- Protects and closes the place where four motor leads pass through a cast aluminium wall.
- The wall is curved, from 38.1 to 43 mm from the motor's axis at the notch's bottom. Its inner face leans outward by 3°, to 38.6 mm at the notch's mouth.
- It has an open notch: 8 mm wide at the mouth, 9.5 mm deep, sides leaning in by 3°, bottom corners of 2 mm radius.
- A steel tube with a 1.5 mm wall and 86 mm outside diameter closes the mouth at assembly.
- Leads: four, each 2 mm thick, side by side in a square. They cross the wall radially, 5.5 mm below the mouth.
- A cable tie on the leads, just inside the wall, leans on this part when someone pulls with 50 N.
- Paper dust outside, up to 115 °C inside.
- 5,000 a year.

EPDM stands the 115 °C and is soft enough to seal against a cast surface. The part is pressed in a mould, with a side pin for the bore.

It is 0.21 mm oversize on each side of the notch. At 10.3 mm it is also 0.8 mm taller than the notch is deep, so the tube squeezes it down as the motor closes. That holds it without glue.

Lips 1 mm thick and 12 mm wide lie on both faces of the wall, about 2 mm past the notch's mouth on each side. They keep the grommet from sliding out of the notch along the leads. The inner lip is upright and the wall leans, so it touches at the notch's bottom and stands up to 0.5 mm off at the mouth. The soft rubber takes that up when the leads are pulled.

Four 2 mm leads in a square measure 4.8 mm across their corners. The bore is 4.4 mm, so it grips them and keeps out most of the dust. Small gaps remain between the round leads, which is acceptable where there is no water.

CAD program (OpenSCAD, mm):

```openscad
// Grommet. Sits in the notch of the rear bell (the cast wall), about the motor's axis; its top, z = 0, is pressed by the case (the steel tube).
//
// z runs down into the notch, whose mouth is at z = 0.8.

$fn = 360;

BODY_D = 86;
BODY_L = 91;
REAR_RING_L = 14.5;  // case to the rear face
SPIGOT_ROOM = 0.7;  // from the bell's rim to the motor's iron core
STOCK = 0.4;  // on machined faces
DRAFT = 3;
BELL_BORE = 77.6;  // at the casting's rim; the draft narrows it from there
CORE_START = 16;  // the motor's iron core, from the mounting face
CORE_L = 56;
CORE_END = CORE_START + CORE_L;
REAR_BELL_H = BODY_L - CORE_END - SPIGOT_ROOM;
EXIT_Z = 82;
NOTCH_W = 8;
NOTCH_DEPTH = 9.5;
GROMMET_W = 12;
GROMMET_LIP = 1;
GROMMET_BORE = 4.4;  // the bore squeezes the four leads
GROMMET_SQUEEZE = 0.25;  // the top's excess over the notch's mouth at each side
GROMMET_PROUD = 0.8;  // the height above the notch's mouth
GROMMET_H = NOTCH_DEPTH + GROMMET_PROUD;
GROMMET_START = BODY_L - REAR_RING_L - GROMMET_PROUD;
GROMMET_EYE = EXIT_Z - GROMMET_START;
ROOT_R = 2;  // corners at the notch's root

// How far a drafted wall moves over its height.
function lean(height, angle = DRAFT) = height * tan(angle);

inside = BELL_BORE / 2 - lean(REAR_BELL_H + STOCK - REAR_RING_L + NOTCH_DEPTH);
outside = BODY_D / 2;
top = NOTCH_W / 2 + GROMMET_SQUEEZE;

module ring(outer, inner) {
    difference() {
        circle(outer);
        circle(inner);
    }
}

// The lips inside and outside the bell's wall.
module lips() {
    linear_extrude(GROMMET_H)
        difference() {
            intersection() {
                ring(outside + GROMMET_LIP, inside - GROMMET_LIP);
                translate([outside, 0])
                    square([BODY_D / 2, GROMMET_W], center = true);
            }
            ring(outside, inside);
        }
}

// The notch's drafted section, rounded at the root.
module plug_profile() {
    corner_v = GROMMET_H - ROOT_R;
    corner_u = top - lean(corner_v) - ROOT_R / cos(DRAFT);
    hull() {
        polygon([[-top, 0], [top, 0], [0, corner_v]]);
        for (side = [-1, 1])
            translate([side * corner_u, corner_v])
                circle(ROOT_R);
    }
}

module plug() {
    translate([inside - GROMMET_LIP / 2, 0, 0])
        rotate([90, 0, 90])
            linear_extrude(outside - inside + GROMMET_LIP)
                plug_profile();
}

module grommet() {
    difference() {
        union() {
            lips();
            plug();
        }
        translate([inside - 2 * GROMMET_LIP, 0, GROMMET_EYE])
            rotate([0, 90, 0])
                cylinder(h = outside - inside + 4 * GROMMET_LIP, d = GROMMET_BORE);
    }
}

grommet();
```
